- Ends the swing of a robot's forearm, one at each end of its travel. Two per robot, 300 a year.
- It stands on the inner face of the upper arm's 3 mm side plate, over a 5.5 mm hole that is reached from outside.
- The forearm's side plate, 3 mm thick aluminium, swings past parallel to that face, 4 mm away from it.
- At the end of travel the forearm's straight edge lies 6 mm from the hole's axis, and must be stopped there.
- The push is square to that edge, 40 mm from the elbow axis. The elbow's peak torque is 10.5 N m, and the arm's weight can add 6.4 N m.
- Belts run beyond the forearm plate's inner face, 7 mm from the upper arm's plate, so nothing solid may pass it.

The push is (10.5 + 6.4) / 0.040 = 420 N, met over and over on a narrow edge. I use free-cutting steel, turned and blackened, so that the aluminium edge doesn't dent it.

A round stud needs no lining up when it is screwed on. With the edge 6 mm from the hole's axis, its diameter is 12 mm.

It is 6.8 mm long. That bridges the 4 mm gap and covers 2.8 mm of the forearm plate's 3 mm, yet stays 0.2 mm short of the belts' side.

An M5 thread runs right through, so one screw from outside holds it and either end can face the plate. The push acts about 5.4 mm from the plate and tips the stud with 2.3 N m. Over the 5.7 mm radius of its foot, inside the chamfer, 400 N of screw clamping resists that. Keeping the stud from sliding on the plate takes more: at a friction of 0.15, 420 / 0.15 = 2800 N. An M5 tightened to 3.5 N m gives about 3500 N. Should the stud slip all the same, it moves 0.5 mm at most before the screw meets the wall of its 5.5 mm hole and carries the push.

The model, in build123d:

```python
"""Stop stud."""

from build123d import *

STOP_STUD = (12, 6.8)


def half_section(*points):
    """The half section of a turned piece from (diameter, z) corners; a third number chamfers that corner."""
    plain, out = [Vector(p[0] / 2, 0, p[1]) for p in points], []
    for k, p in enumerate(points):
        out += [plain[k] + (plain[j % len(plain)] - plain[k]).normalized() * p[2] for j in (k - 1, k + 1)] if len(p) > 2 else [plain[k]]
    return Face(Wire.make_polygon(out))


d, length = STOP_STUD
with BuildPart() as stud:
    revolve(half_section((5, 0), (d, 0, 0.3), (d, length, 0.3), (5, length)), Axis.Z)

result = stud.part
```
